A drone's camera carrier hangs on two of these, plus a rear buffer. They must let it move a few tenths of a millimetre, so that rotor vibration from about 400 Hz in hover to 870 Hz stays out of the picture. Camera and filter weigh about 12 g.

Each one sits on an upright metal sleeve, 2.8 across, between two flanges 6.2 apart. The upper flange is 4.1 across. The carrier holds it by a web 1.2 thick with a 4.2 hole, midway between the flanges, inside a cup of 6.2 bore. The web must never touch the sleeve. There must be no rattle at rest, and the part has to be stretched over the upper flange by hand. We need 20,000 a year.

To isolate at 400 Hz the mount must be very soft, so both material and shape are chosen for that: silicone of 30 Shore A, pressed as two hollow barrels with a neck between them.

The barrels are 5.4 across, which leaves 0.4 to the cup, and their walls are only 0.6 thick. They bend rather than compress as solid rubber would.

As moulded the part is 6.8 long, and each barrel 2.9. Between flanges 6.2 apart, with the 1.2 web midway, a barrel has 2.5, so each is squeezed 0.4, which takes up all play. The end faces are 3.9 across, so they rest fully on the 4.1 flange.

The groove is 1.0 wide on the 1.2 web, and the neck is 4.3 in the 4.2 hole, so the web is gripped. Inside the neck the bore opens to 3.3, 0.25 clear of the sleeve all round. Only the ends, bored 2.7, grip the sleeve, so side movement has to pass through the soft barrels.

The model, in OpenSCAD:

```openscad
// Yoke damper.

$fn = 96;

SOFT_GRIP = 0.2;  // what the groove is tight on the web; bore and neck are tight by half of it, across
DAMPER_D = 5.4;
DAMPER_WALL = 0.6;
DAMPER_SQUEEZE = 0.3;  // half of what the part is longer than the gap between the flanges
SLEEVE_D = 2.8;
DAMPER_HOLE = 4.2;
BOARD_T = 1.2;
YOKE_BARREL = 2.5;

function unit(v) = v / norm(v);

function reversed(list) = [for (i = [len(list) - 1 : -1 : 0]) list[i]];

// The points of a corner (x, y, radius) between its neighbours.
function bend(before, corner, after) =
    let (
        p = [corner.x, corner.y],
        r = corner.z,
        u = unit([before.x, before.y] - p),
        v = unit([after.x, after.y] - p)
    )
    r == 0 ? [p] :
    let (
        half = acos(u * v) / 2,
        centre = p + unit(u + v) * r / sin(half),
        start = p + u * r / tan(half) - centre,
        a = atan2(start.y, start.x),
        turn = sign(cross(-u, v)) * (180 - 2 * half),
        steps = ceil($fn * abs(turn) / 360)
    )
    [for (i = [0 : steps]) centre + r * [cos(a + turn * i / steps), sin(a + turn * i / steps)]];

// A polygon whose corners (x, y, radius) are rounded.
function contour(corners) =
    let (n = len(corners))
    [for (i = [0 : n - 1]) each bend(corners[(i + n - 1) % n], corners[i], corners[(i + 1) % n])];

// Both halves of a profile, from the lower end to the upper one.
function both_halves(half) = concat([for (p = reversed(half)) [p.x, -p.y, p.z]], half);

// A damper as moulded: a hollow barrel each side of a neck at z = 0.
// Its ends grip the sleeve and are squeezed between the flanges; its neck floats clear of the sleeve.
module damper(barrel) {
    r = DAMPER_D / 2;
    bore = (SLEEVE_D - SOFT_GRIP / 2) / 2;
    neck = (DAMPER_HOLE + SOFT_GRIP / 2) / 2;
    groove = (BOARD_T - SOFT_GRIP) / 2;
    end = BOARD_T / 2 + barrel + DAMPER_SQUEEZE;

    outside = [
        [neck, groove, 0],
        [r, groove, 0],
        [r, end - 1.1, 1.2],
        [bore + DAMPER_WALL, end, 0]
    ];
    inside = [
        [neck - 0.5, groove + 0.3, 0],
        [r - DAMPER_WALL, groove + 0.8, 0.4],
        [r - DAMPER_WALL, end - 1.3, 0.6],
        [bore, end - 0.3, 0],
        [bore, end, 0]
    ];

    rotate_extrude()
        polygon(contour(concat(both_halves(outside), reversed(both_halves(inside)))));
}

damper(YOKE_BARREL);
```
